Cables up to 4.5 mm thick pass through a window in a robot's aluminium link and move slightly whenever the joints turn; this part keeps them off the metal edges. The window is 24 mm square with 5 mm corner radii, and the wall is 10.5 mm thick. On the outer side 2 mm of flat surrounds the window, except at one end, where a pocket thins the wall to 3.5 mm. As many cables as possible should still fit. The robot is used indoors and has three such windows, so six pieces are needed a year.

Six pieces a year rule out a mould, and a square bush of this size is easily sintered in PA12. Tumbling smooths the surface that the cables rub on.

The sleeve is 23.8 mm square outside, 0.1 mm clear on each side, which leaves room for adhesive. Its wall is only 1 mm, so a 21.8 mm square opening remains. It is 11 mm long below the lip and stands 0.5 mm out of the far side, covering that edge as well. The lip is 1 mm thick and reaches 1 mm over the window's rim. On the flat it sets the depth when the bush is glued in, and stays within the 2 mm; at the pocket it stands free.

CAD program (CadQuery, mm):

```python
"""Window bush."""

import cadquery as cq

CHEEK_IN = 44
DRIVER_Z = 54.5
WINDOW_D = 24
WINDOW_R = 5
BUSH_WALL, BUSH_LIP, BUSH_PLAY = 1, 1, 0.2


def make_bush(width, height, r, depth):
    """Lines an opening of these sizes, from its lip on z = 0 down."""

    def rounded_block(grow, z0, z1):
        return (
            cq.Workplane("XY", origin=(0, 0, z0))
            .rect(width + 2 * grow, height + 2 * grow)
            .extrude(z1 - z0)
            .edges("|Z")
            .fillet(r + grow)
        )

    sleeve = rounded_block(-BUSH_PLAY / 2, -depth, 0)
    lip = rounded_block(BUSH_LIP, 0, BUSH_WALL)
    bore = rounded_block(-BUSH_PLAY / 2 - BUSH_WALL, -depth, BUSH_WALL)
    return sleeve.union(lip).cut(bore)


result = make_bush(WINDOW_D, WINDOW_D, WINDOW_R, DRIVER_Z - CHEEK_IN + 0.5)
```
